This is the fixed half of a drone's outrunner motor. Heights are from its flat underside, on the motor's axis.

- Mount: four M3 screws from below on a 27 x 42 mm rectangle; they reach 4.4 mm up.
- Bearings: two of 8 x 19 x 6 mm, lower faces at 6 and 25 mm. A 13 mm spacer joins their inner rings, so the shoulders for the outer rings must match it within 0.02 mm.
- Stator: 24 mm bore, from 12 to 27 mm, bonded on. Its windings hang down to 8 mm, and three leads leave at 25 mm radius, 3 mm up, past the middle of one 42 mm side of the screws' rectangle.
- Rotor: a can of 65.2 mm bore turns round the stator, its lower edge at 8 mm. The bell's nose meets the upper bearing at 31 mm; nothing may stand higher.

Thrust is 59 N, torque 1.6 N m. The magnets run 0.4 mm from the stator. Cooling air must get in from below. 6,000 a year, in spray mist.

With a 0.4 mm air gap, stator seat and bearing seats have to share one axis. That calls for turning, and 6061-T6 cuts well and carries heat from the stator down to the flange. There the air has to take it, as the mount is of glass-filled nylon and conducts hardly any.

The flange is 58 mm across and 5 mm thick, which leaves 3 mm below the can's edge and gives the M3 threads their 4.4 mm. A 28 mm shoulder stops the stator at 12 mm, and a 24 mm neck runs up through it to 31 mm, level with the upper bearing.

The bearing seats are 18.99 mm, a light press for the outer rings. Between them a land of 17 mm bore forms both shoulders, 13 mm apart.

Four 10 mm vents and a 14 mm wide notch for the leads are milled afterwards. The present mount's floor covers the vents, so air enters mainly through the notch and round the flange's edge, and the cooling has to be tested. The part is anodised against the mist, with seats and threads masked so that the coating does not change their fit.

CAD program (CadQuery, mm):

```python
"""Motor base."""

import math
import cadquery as cq

MOTOR_HOLES = (27, 42)
BASE_D, BASE_T, NECK_D, NECK_H, SHOULDER_D = 58, 5, 24, 31, 28
BASE_VENT_D, BASE_VENT_R, BASE_VENTS, LEAD_NOTCH = 10, 21.5, (90, 160, 200, 270), (16, 14, 3.5)
BEARING, BEARING_ZS, BEARING_LAND = (8, 19, 6), (6, 25), 17  # 698
BEARING_SEAT = BEARING[1] - 0.01
STATOR_Z = 12


def turned(points):
    """An outline of radii and heights, revolved about z."""
    return cq.Workplane("XZ").polyline(points).close().revolve(360, (0, 0, 0), (0, 1, 0))


def swung(r, angle):
    return r * math.cos(math.radians(angle)), r * math.sin(math.radians(angle))


BASE_PROFILE = [
    (BASE_D / 2, 0),
    (BASE_D / 2, BASE_T),
    (SHOULDER_D / 2, BASE_T),
    (SHOULDER_D / 2, STATOR_Z),
    (NECK_D / 2 - 0.02, STATOR_Z),
    (NECK_D / 2 - 0.02, NECK_H - 0.5),
    (NECK_D / 2 - 0.52, NECK_H),
]


def make_motor_base():
    seat, low = BEARING_SEAT / 2, BEARING_ZS[0] + BEARING[2]
    base = turned([
        *BASE_PROFILE,
        (seat + 0.4, NECK_H),
        (seat, NECK_H - 0.4),
        (seat, BEARING_ZS[1]),
        (BEARING_LAND / 2, BEARING_ZS[1]),
        (BEARING_LAND / 2, low),
        (seat, low),
        (seat, 0.4),
        (seat + 0.4, 0),
    ])
    mount_holes = cq.Workplane("XY").rarray(*MOTOR_HOLES, 2, 2).circle(1.5).extrude(BASE_T)
    vents = (
        cq.Workplane("XY")
        .pushPoints([swung(BASE_VENT_R, a) for a in BASE_VENTS])
        .circle(BASE_VENT_D / 2)
        .extrude(BASE_T)
    )
    lead_notch = (
        cq.Workplane("XY")
        .center(LEAD_NOTCH[0] + 10, 0)
        .rect(20, LEAD_NOTCH[1])
        .extrude(BASE_T)
        .edges("|Z")
        .fillet(LEAD_NOTCH[2])
    )
    return base.cut(mount_holes).cut(vents).cut(lead_notch)


result = make_motor_base()
```
